Two circuit boards stand above an aluminium plate in a drone's hub, each on four supports. Please design the support; 320 a year.

The plate's top is zero. An M3 screw comes down through the board, the support and the plate into a nut. Solder pins stick out 1 mm below the board, at up to 50 V, and need at least 4 mm of air to the plate. The nearest board edge is 5 mm from the screw's axis. Copper may run close to the hole, so the support must not conduct. It sees only the screw's light clamp and vibration, in damp air.

A plain sleeve round the screw is enough. It must insulate and keep its length in damp air, so I use acetal, which takes up little water. It is turned and drilled from rod and parted off, with no finish to add.

The height is 6 mm. Less the 1 mm of solder pin, that leaves 5 mm of air above the plate.

The outside diameter is 7 mm, so the sleeve stays 1.5 mm inside the nearest board edge. The 3.4 mm bore clears an M3 screw and leaves a 1.8 mm wall, wide enough to stand square under the board. Both ends are alike, so it goes in either way up.

CAD program (build123d, mm):

```python
"""Board spacer."""

from build123d import *

CLEAR = {3: 3.4, 4: 4.5, 5: 5.5, 6: 6.6}  # clearance holes, ISO 273
PIN_D = 3
BOARD_SPACER_D, BOARD_SPACER_H = 7, 6
d = BOARD_SPACER_D
wall = (BOARD_SPACER_D - CLEAR[3]) / 2
length = BOARD_SPACER_H
cross_holes = ()
cross_d = PIN_D

with BuildPart() as piece:
    with BuildSketch():
        Circle(d / 2)
        Circle(d / 2 - wall, mode=Mode.SUBTRACT)
    extrude(amount=length)
    for z in cross_holes:
        with BuildSketch(Plane.XZ):
            with Locations((0, z)):
                Circle(cross_d / 2)
        extrude(amount=d, both=True, mode=Mode.SUBTRACT)

result = piece.part
```
